In a milling head, a geared sleeve drives the spindle, and this part holds the sleeve's two taper roller bearings in the head. Heights count down from the head's top face. The head has a 180 mm bore and four M8 threads on a 202 mm circle; its top is 230 mm wide. Both bearing cups are 110 mm in diameter, with their backs facing each other at 55 and 100 mm; the sleeve between them is 70 mm thick. A locknut of 82 mm lies above the upper bearing, and the gear begins at 156 mm. The gear pushes sideways with up to 15.5 kN at 174 mm. The bearings need greasing from outside, and a cap closes the top. Make 300 a year.

The side load acts below both bearings, so the housing needs a long, stiff seat in the head. I make it an iron casting, turned and bored: a 179.98 mm spigot reaching 130 mm down, which ends 26 mm above the gear. With 110 mm bearing bores, the wall is 35 mm thick.

Between the cups I leave a land bored to 98 mm. It gives each cup a 6 mm shoulder, and its 45 mm width sets the distance between their backs. The bores run out to both ends, so each bearing goes in from its own side.

A flange 12 mm thick and 222 mm across rests on the head and stays inside its width. Four 9 mm holes take the screws. A 5 mm grease passage runs in through the flange's rim, threaded M6 for a nipple. If it opened above the locknut, it wouldn't grease both bearings: taper rollers drive grease from their small ends to their large ones, here from the land outward, so the upper bearing would take in little and the lower one would get none. So the passage ends 31 mm in from the rim, at a 5 mm hole drilled down the wall, and a 5 mm cross hole leads from there into the middle of the land, 77.5 mm below the head's top.

An M6 x 5 set screw with sealant plugs each of these two holes at its outer end, sunk below the face so that cap and head still seat. The threads are only 6 mm deep, so the upper screw leaves at least half of the passage open. The space between the bearings holds 166 cm³ and is packed with grease at assembly; what the nipple adds then moves on into the rollers.

CAD program (FreeCAD, mm):

```python
"""Sleeve housing. z points up along the spindle's axis; the head's top face is z = 280."""

import FreeCAD as App
import Part
from FreeCAD import Vector
from math import cos, radians, sin

WAYS = {"x": Vector(1, 0, 0), "y": Vector(0, 1, 0), "z": Vector(0, 0, 1)}


def point(axis, at, along):
    """The point at `along` on a line parallel to axis; at: the two other coordinates, in the order x, y, z."""
    k = "xyz".index(axis)
    return Vector(*at[:k], along, *at[k:])


def polar(r, angle, centre=(0, 0)):
    return (centre[0] + r * cos(radians(angle)), centre[1] + r * sin(radians(angle)))


def circle(d, n, start=0, centre=(0, 0)):
    return [polar(d / 2, start + 360 * k / n, centre) for k in range(n)]


def bosses(axis, spots, d, start, end):
    """Cylinders along an axis, one at each spot."""
    return [Part.makeCylinder(d / 2, abs(end - start), point(axis, at, min(start, end)), WAYS[axis]) for at in spots]


def holes(shape, axis, spots, d, start, end):
    for tool in bosses(axis, spots, d, start, end):
        shape = shape.cut(tool)
    return shape


def stepped(steps, bore=0, start=0, edge=0.5):
    """Turns steps of (diameter, z at which it ends) from z = start, with both ends chamfered."""
    cylinders, z = [], start
    for d, end in steps:
        cylinders += bosses("z", [(0, 0)], d, z, end)
        z = end
    body = cylinders[0]
    if len(cylinders) > 1:
        body = body.multiFuse(cylinders[1:]).removeSplitter()
    rims = [e for e in body.Edges if e.BoundBox.ZMax < start + 0.01 or e.BoundBox.ZMin > z - 0.01]
    body = body.makeChamfer(edge, rims)
    return holes(body, "z", [(0, 0)], bore, start, z) if bore else body


def tapped(shape, axis, spots, d, face, into, depth=None):
    """Blind threads from a face; into is 1 or -1 along the axis."""
    return holes(shape, axis, spots, d, face, face + into * (depth or 2.5 * d))


HEAD_Z = (-295, 280)
QUILL_D = 180
SLEEVE_SEATS, SLEEVE_SCREWS, SLEEVE_GREASE = (180, 225), 202, (0, HEAD_Z[1] + 6)  # the backs of the drive sleeve's two cups
GREASE_DROP, GREASE_PLUG, DRILL_POINT = (-80, 0), 6, 1.5  # where the grease goes down the wall; depth of the plugs' threads; a blind hole's full bore ends so far short of its tip

low, high = SLEEVE_SEATS
housing = stepped([(QUILL_D - 0.02, HEAD_Z[1]), (222, HEAD_Z[1] + 12)], 98, start=low - 30, edge=2)
housing = holes(housing, "z", [(0, 0)], 110, low - 30, low)
housing = holes(housing, "x", [SLEEVE_GREASE], 5, -111, GREASE_DROP[0] - DRILL_POINT)
housing = tapped(housing, "x", [SLEEVE_GREASE], 6, -111, 1, 10)
# down the wall and into the middle of the land, between the bearings; an M6 x 5 set screw plugs each hole's outer end
middle = (low + high) / 2
housing = holes(housing, "z", [GREASE_DROP], 5, middle + DRILL_POINT, HEAD_Z[1] + 12)
housing = tapped(housing, "z", [GREASE_DROP], 6, HEAD_Z[1] + 12, -1, GREASE_PLUG)
housing = holes(housing, "x", [(0, middle)], 5, -QUILL_D / 2, 0)
housing = tapped(housing, "x", [(0, middle)], 6, -QUILL_D / 2, 1, GREASE_PLUG)
housing = holes(housing, "z", [(0, 0)], 110, high, HEAD_Z[1] + 12)
housing = holes(housing, "z", circle(SLEEVE_SCREWS, 4, 45), 9, HEAD_Z[1], HEAD_Z[1] + 12)

result = housing
Part.show(result)
```
